Behind the soft pad of a prosthetic thumb sits a hard back that carries it, held between two aluminium plates that swing on the thumb's end joint; 60 a year, indoors. From that joint's axis and the thumb's mid-plane, the plates' inner faces are 9.8 mm to each side, with 1.9 mm screw holes 16.5 and 21 mm along, 1.2 and 1.6 mm to the back, and the segment below ends in a 9 mm radius that must turn freely. The silicone pad lies on a plane from 6 mm in front at 10 mm along to 2.5 mm behind at 42 mm along, and has a keel 6 mm thick and 4.8 to 5.4 mm deep with cross holes at 18.7 along, 1.1 in front, for a 2 mm pin 18 mm long, and at 35.5 along, 4 behind, for a 1.6 mm screw; a knock brings 70 N at 28 mm along.

Silicone can't be trusted to glue alone, so the back holds the pad by its keel. A pocket 0.05 mm larger all round takes it, with the pin through its root and the screw near the tip. The pin's hole runs right across, and the plates shut the pin in.

The shape is a domed body cut off along the pad's plane, with a pocket, cross holes and a raised nail on the back. Powder-printed PA12 makes that in one piece without a mould.

Flat lands give the plates a true seat at 9.8 mm. Two screws a side, 4.5 mm apart, take the knock: 70 N acts 9 mm beyond them, which with the direct load is about 90 N on a screw. Over 1.6 x 4.2 mm of thread that is 13 MPa, fine for the nylon.

The lower end is hollowed to a 10.2 mm radius round the joint, so it clears the segment by 1.2 mm as it bends.

The part in build123d (millimetres):

```python
"""Thumb tip."""

import functools
import math
from bisect import bisect
from itertools import accumulate
from build123d import *

LINK_PIN_D = 2
CARRIER_HALF = 9.8
SEGMENT_END_R = 9
THUMB_TIP = [(6, -9.7, 9.7, -11, 9.5, 3.2, 0), (18, -9.7, 9.7, -13, 9.4, 3.2, -1), (28, -9.6, 9.6, -11.5, 8.8, 2.8, -0.5), (42.5, -8.2, 8.2, -6, 7.8, 2.3, 1.5)]
THUMB_NAIL = (12, 13, 17.5, 9.9)  # the raised plate on the tip's back: width, length, z, y
THUMB_PAD_SEAT, KEEL_SCREW = ((10, 6), (42, -2.5)), (-6.2, 4, 35.5)
KEEL_PIN = (-1.1, 18.7)
KEEL_W = 6
KEEL_R = 2.3
TIP_PLATE_SCREWS = [(16.5, -1.2), (21, -1.6)]
BASE = (Align.CENTER, Align.CENTER, Align.MIN)
X = Vector(1, 0, 0)
Y = Vector(0, 1, 0)


def polar(r, angle, about=(0, 0)):
    return about[0] + r * math.cos(math.radians(angle)), about[1] + r * math.sin(math.radians(angle))


def bearing(a, b):
    return math.degrees(math.atan2(b[1] - a[1], b[0] - a[0]))


def side(x):
    """Sketch plane across x, with y and z as its axes."""
    return Plane.YZ.offset(x)


def front(y):
    """Sketch plane across y, with x and z as its axes; it faces -y."""
    return Plane.XZ.offset(-y)


def outline(*points):
    """A face through points; a pair of points is an arc through the first to the second."""
    edges, here = [], points[0]
    for p in (*points[1:], points[0]):
        if isinstance(p[0], tuple):
            edges.append(Edge.make_three_point_arc(here, *p))
            here = p[1]
        elif math.dist(here, p) > 1e-6:
            edges.append(Edge.make_line(here, p))
            here = p
    face = Face(Wire(edges))
    return face if face.normal_at().Z > 0 else -face


def belt(a, ra, b, rb):
    """The face inside a belt round two circles."""
    way, open_by = bearing(a, b), math.degrees(math.acos((ra - rb) / math.dist(a, b)))
    return outline(polar(ra, way + open_by, a), (polar(ra, way + 180, a), polar(ra, way - open_by, a)), polar(rb, way - open_by, b), (polar(rb, way, b), polar(rb, way + open_by, b)))


def rod(at, way, d, length, mode=Mode.ADD):
    with Locations(Plane(at, z_dir=way)):
        Cylinder(d / 2, length, align=BASE, mode=mode)


def bore(at, way, d, depth):
    rod(at, way, d, depth, Mode.SUBTRACT)


def block(x, y, z, mode=Mode.ADD):
    with Locations((min(x), min(y), min(z))):
        Box(abs(x[1] - x[0]), abs(y[1] - y[0]), abs(z[1] - z[0]), align=Align.MIN, mode=mode)


def skin_point(row, turn):
    """On the section (z, x0, x1, y0, y1, n, mid): turn 0 is +x, 90 the back, -90 the front."""
    z, x0, x1, y0, y1, n, mid = row
    c, s = math.cos(math.radians(turn)), math.sin(math.radians(turn))
    power = n[s < 0] if isinstance(n, tuple) else n
    return (x0 + x1) / 2 + (x1 - x0) / 2 * math.copysign(abs(c) ** (2 / power), c), mid + ((y1 if s > 0 else y0) - mid) * (abs(s) if abs(s) > 1e-9 else 0) ** (2 / power), z


def along_section(row, start, end, shares):
    """Points at these shares of the way round from one turn to another."""
    fine = [skin_point(row, start + (end - start) * k / 400) for k in range(401)]
    run = [0, *accumulate(map(math.dist, fine, fine[1:]))]
    spots = [(min(bisect(run, run[-1] * share), 400) - 1, run[-1] * share) for share in shares]
    return [Vector(*(a + (b - a) * (s - run[i]) / (run[i + 1] - run[i]) for a, b in zip(fine[i], fine[i + 1]))) for i, s in spots], run[-1]


def section(row):
    edges = []
    for way in (1, -1):
        points, length = along_section(row, 0, 180 * way, [k / 14 for k in range(15)])
        edges.append(Edge.make_spline(points, [Y * (way * length / 14), Y * (-way * length / 14)], parameters=list(range(15)), scale=False))
    return Wire(edges)


def even(rows, count):
    """Rows at even steps, on curves that pass through the given ones and never overshoot them."""
    flat = [(*r[:5], *(r[5] if isinstance(r[5], tuple) else (r[5], r[5])), r[6]) for r in rows]
    steps = [math.hypot(b[0] - a[0], max(abs(v - u) for u, v in zip(a[1:5], b[1:5]))) for a, b in zip(flat, flat[1:])]
    rates = [[(v - u) / h for u, v in zip(a, b)] for a, b, h in zip(flat, flat[1:], steps)]
    slopes = [rates[0], *([2 * p * q / (p + q) if p * q > 0 else 0 for p, q in zip(a, b)] for a, b in zip(rates, rates[1:])), rates[-1]]
    out = []
    for i in range(count):
        s, k = i * sum(steps) / (count - 1), 0
        while k < len(steps) - 1 and s > steps[k]:
            s, k = s - steps[k], k + 1
        t, h = s / steps[k], steps[k]
        r = [(1 + 2 * t) * (1 - t) ** 2 * a + t * (1 - t) ** 2 * h * p + t * t * (3 - 2 * t) * b + t * t * (t - 1) * h * q for a, b, p, q in zip(flat[k], flat[k + 1], slopes[k], slopes[k + 1])]
        out.append((*r[:5], (r[5], r[6]), r[7]))
    return out


@functools.cache
def fine_rows(rows):
    return [(*r[:5], *r[5], r[6]) for r in even(rows, 120)]


def row_at(rows, z):
    fine = fine_rows(tuple(rows))
    k = min(max(bisect([r[0] for r in fine], z), 1), len(fine) - 1)
    share = (z - fine[k - 1][0]) / (fine[k][0] - fine[k - 1][0])
    r = [a + (b - a) * share for a, b in zip(fine[k - 1], fine[k])]
    return (*r[:5], (r[5], r[6]), r[7])


def domed(rows, depth):
    """The rows, closed by a dome over their last depth."""
    out = [r for r in rows if r[0] < rows[-1][0] - depth - 1]
    for share in (1, 0.97, 0.9, 0.8, 0.65, 0.5, 0.3, 0.12):
        z, x0, x1, y0, y1, n, mid = row_at(rows, rows[-1][0] - depth * (1 - math.sqrt(1 - share ** 2)))
        out.append((z, x0 * share, x1 * share, mid + (y0 - mid) * share, mid + (y1 - mid) * share, n, mid))
    return out


def body(rows, count=22):
    return Solid.make_loft([section(r) for r in even(rows, count)])


def thumb_pad_seat():
    """The plane on which the pad lies; it faces the pad."""
    (z0, y0), (z1, y1) = THUMB_PAD_SEAT
    return Plane((0, -y0, z0), x_dir=X, z_dir=Vector(0, z0 - z1, y0 - y1))


def keel(grow):
    """The pad's keel, which runs on up into the pad."""
    out = tuple(thumb_pad_seat().z_dir)[1:]
    rear, fore, r = KEEL_PIN, KEEL_SCREW[1:], KEEL_R + grow
    tops = [(y + 4 * out[0], z + 4 * out[1]) for y, z in (fore, rear)]
    way = bearing((0, 0), out) - 90
    with BuildPart() as blade:
        with BuildSketch(side(0)):
            add(belt(rear, r, fore, r))
            add(outline(polar(-r, way, rear), polar(r, way, fore), polar(r, way, tops[0]), polar(-r, way, tops[1])))
        extrude(amount=KEEL_W / 2 + grow, both=True)
    return blade.part


seat = thumb_pad_seat()
with BuildPart() as tip:
    add(body(domed(THUMB_TIP, 9), 18))
    block((-CARRIER_HALF, CARRIER_HALF), (-4, 5.5), (10, 24))  # lands for the plates
    split(bisect_by=seat, keep=Keep.BOTTOM)
    bore((-12, 0, 0), X, 2 * SEGMENT_END_R + 2.4, 24)
    block((-12, 12), (-20, 20), (0, 8), Mode.SUBTRACT)
    with BuildSketch(front(THUMB_NAIL[3])):
        with Locations((0, THUMB_NAIL[2])):
            RectangleRounded(*THUMB_NAIL[:2], 1.5)
    extrude(amount=3)
    add(keel(0.05), mode=Mode.SUBTRACT)
    bore((-12, *KEEL_PIN), X, LINK_PIN_D + 0.2, 24)
    bore(KEEL_SCREW, -X, 3.3, 5)
    bore(KEEL_SCREW, X, 1.8, -KEEL_SCREW[0])
    bore(KEEL_SCREW, X, 1.25, 20)
    for z, up in TIP_PLATE_SCREWS:
        for way in (1, -1):
            bore((way * CARRIER_HALF, -up, z), X * -way, 1.25, 5.5)

result = tip.part
```
